The nose of a 0.7 kg quadcopter is the bare edge of a 2.5 mm floor plate. It needs protection from knocks in front and scrapes below. Datum: the plate's underside at the frame's middle; x forward, mm.

- The front edge lies at x 75.7 on the centre line and at 73.3 where it meets the sides, at y ±15.8.
- Two M3 screws already come up through the plate at (69.7, ±12) into standoffs. Their length is free.
- Flat ground is 6.1 below the plate's underside. Neither this part nor the screw heads, 1.65 high, may reach it.
- It must be replaceable without opening the frame.
- 5,000 are needed each year.

A knock has to be soaked up before it reaches the laminate's edge, so I put soft TPU both in front of and under the nose. One moulding does both.

The pad below is a 3 mm thick crescent with an ear at each screw. With the 1.65 mm heads it reaches 4.65 mm down, which leaves 1.45 mm to the ground. In front a lip rises to the plate's full 2.5 mm and is about 3.9 mm thick on the centre line. It stands 0.2 mm off the edge, so moulding and routing tolerances don't fight. Toward the plate's corners the lip thins, and where it ends, at x 73.3, it is 1.5 mm thick. An outline 1.2 mm further in would leave only 0.3 mm there, too little to soak up a knock. The price is a pad that stands 1.1 mm past the plate's sides.

The two screws pass through 3.4 mm holes. They squeeze soft material, so they get only 0.1 N·m, with threadlocker to keep them in.

The mould parts at the face against the plate, with 1° of draft both ways on the outer walls. The lip's inner face, 2.5 mm high, and the 3 mm deep screw holes are straight; TPU is soft enough to come off them. Outer edges are broken by 0.7 mm, so they slide over the ground and don't catch.

The model, in build123d:

```python
"""Bumper."""

import math
from collections import namedtuple
from build123d import *

Hub = namedtuple("Hub", "x y r")
DRAFT = 1
LOWER_T = 2.5
M3_CLEAR = 3.2
PLAY = 0.2  # of moulded trim on a routed edge or round a screw
ARM_ANGLE = 56.2
INNER_SCREW = (10.4, 7)
OUTER_SCREW_AT = 18.2
NOSE_POST = (69.7, 12)
CENTRE_NOTCH = 14.5  # the notch between the rear arms, in the lower main plate


def on_arm(along):
    """The point of the front left arm's centre line that lies so far from its inner screw."""
    return tuple(Vector(INNER_SCREW) + Vector(along, 0).rotate(Axis.Z, ARM_ANGLE))[:2]


OUTER_SCREW = on_arm(OUTER_SCREW_AT)
REAR_SCREW = (-OUTER_SCREW[0], OUTER_SCREW[1])
BODY_HALF_W, CLAMP_EAR_R = 15.8, 6.2
NOSE_EDGE = [(75.9, 0, 15), (73.3, BODY_HALF_W, 2.5)]
LOWER_EDGE = [
    *NOSE_EDGE, (37.8, BODY_HALF_W, 29), Hub(*OUTER_SCREW, CLAMP_EAR_R), (4.2, 15.7, 2.5),
    Hub(*REAR_SCREW, CLAMP_EAR_R), (-24.3, 12.4, 5), (-CENTRE_NOTCH, 0, 2.5),
]
BUMPER_T, BUMPER_EDGE_BREAK = 3, 0.7
BUMPER_EAR = Hub(69.3, 11.3, 4)
BUMPER_EDGE = [Hub(55, 0, 24.8), (77.5, 14.6, 7), (71.5, 17.5, 4), BUMPER_EAR, (70.8, 0, 2)]  # the lip is still 1.5 thick where it ends, at the plate's corners


def flipped(node):
    """A corner or hub on the other side of the x axis."""
    x, y, r = node
    return Hub(x, -y, r) if isinstance(node, Hub) else (x, -y, r)


def whole(half):
    """The closed, symmetric outline of a left half that runs from front to rear."""
    return half + [flipped(node) for node in reversed(half) if node[1]]


def pair(*points):
    return [(x, side * y) for x, y in points for side in (1, -1)]


def outline(nodes):
    """The face inside counter-clockwise nodes: straight runs, tangent to each hub and rounded at each corner."""
    centres = [Vector(x, y) for x, y, _ in nodes]
    wraps = [node.r if isinstance(node, Hub) else 0 for node in nodes]
    ways = []
    for i in range(len(nodes)):
        span = centres[i] - centres[i - 1]
        ways.append(span.normalized().rotate(Axis.Z, -math.degrees(math.asin((wraps[i] - wraps[i - 1]) / span.length))))
    bends = []
    for node, centre, wrap, come, go in zip(nodes, centres, wraps, ways, ways[1:] + ways[:1]):
        if wrap:
            ends = [centre + Vector(way.Y, -way.X) * wrap for way in (come, go)]
        else:
            trim = node[2] * math.tan(math.radians(come.get_angle(go)) / 2)
            ends = [centre - come * trim, centre + go * trim]
        bends.append((*ends, come))
    edges = []
    for (_, last, _), (start, end, come) in zip(bends[-1:] + bends, bends):
        assert (start - last).dot(come) > 0, f"the radii near {start} overlap"
        edges.append(Edge.make_line(last, start))
        if (end - start).length > 1e-6:
            edges.append(Edge.make_tangent_arc(start, come, end))
    return Face(Wire(edges))


plan = outline(whole(BUMPER_EDGE))
with BuildPart() as bumper:
    extrude(plan, -BUMPER_T, taper=DRAFT)
    extrude(plan, LOWER_T, taper=DRAFT)
    chamfer(bumper.edges().group_by(Axis.Z)[0], BUMPER_EDGE_BREAK)
    fillet(bumper.edges().group_by(Axis.Z)[-1], BUMPER_EDGE_BREAK)
    # The lip that is left wraps the lower main plate's nose.
    with BuildSketch():
        add(offset(outline(whole(LOWER_EDGE)), PLAY))
        with Locations((NOSE_EDGE[1][0], 0)):
            Rectangle(4 * BODY_HALF_W, 4 * BODY_HALF_W, align=(Align.MAX, Align.CENTER))
    extrude(amount=LOWER_T, mode=Mode.SUBTRACT)
    with Locations(*pair(NOSE_POST)):
        Hole((M3_CLEAR + PLAY) / 2)

result = bumper.part
```
